Each of a robot's six joints needs a mark that a probe can find, so that the joint's zero can be set again after a repair. This part is the mark. One design must serve all six places.

- The probe's feeler is 3 mm thick and ends in a 60° point with a flat 0.2 mm across. It moves across the mark as the joint turns slowly, and must drop at one definite position.
- Seats: reamed holes of 7.97 mm in iron, aluminium and steel. They are 12, 11, 10.5, 10, 8 and 6 mm deep.
- In the same order, the mark's top must stand 0, 1, 1.5, 2, 4 and 6 mm above the surface.
- It must stay put for the robot's life, in workshop dust and damp.
- Needed: 2,400 a year.

Depth plus height comes to 12 mm at every seat, so a single pin 12 mm long fits all six. It is turned from C45, which withstands the feeler better than aluminium would, and is blackened. Blackening alone hardly keeps damp off, so the pin is oiled after it. The fitter wipes the groove clean before each probing and oils it again afterwards.

The pin is 7.985 mm in diameter, which gives 0.015 mm of press fit in a 7.97 mm hole. In thick steel that comes to about 200 MPa on the pin, and at a friction of 0.12 the 10.5 mm deep seat asks some 6 kN to push the pin in. The two lands beside the groove, 21 mm² together, then carry about 285 MPa, and C45 yields at about 400 MPa. A pin of 8.012 mm, with 0.042 mm of press fit, would ask some 17 kN and load the lands to nearly 800 MPa. The shallowest seat, which grips 5.7 mm, still holds the 7.985 mm pin with over 1 kN in aluminium. A 0.3 mm chamfer starts the pin straight.

The mark is a V groove across the top, cut with a chamfer mill: 90°, 1.5 mm deep and 3 mm wide. The feeler's 60° point is slimmer than the groove, so only its tip touches the flanks. It sinks 1.4 mm and centres itself between them. The groove runs right across the pin, so a small sideways error of the probe does no harm. The fitter turns the pin so that the groove lies across the joint's travel.

CAD program (CadQuery, mm):

```python
"""Notch pin. Its V groove runs along x."""

import cadquery as cq

HOLE_D, TIGHT = 7.97, 0.015  # the reamed seats, and the press fit in them: more would overload the lands beside the groove
NOTCH_D, NOTCH_L, NOTCH_DEPTH = 8, 12, 1.5

pin = (
    cq.Workplane("XY")
    .circle((HOLE_D + TIGHT) / 2)
    .extrude(-NOTCH_L)
    .edges("%CIRCLE")
    .chamfer(0.3)
)
groove = cq.Workplane("YZ").polygon(4, 2 * NOTCH_DEPTH).extrude(NOTCH_D, both=True)

result = pin.cut(groove)
```
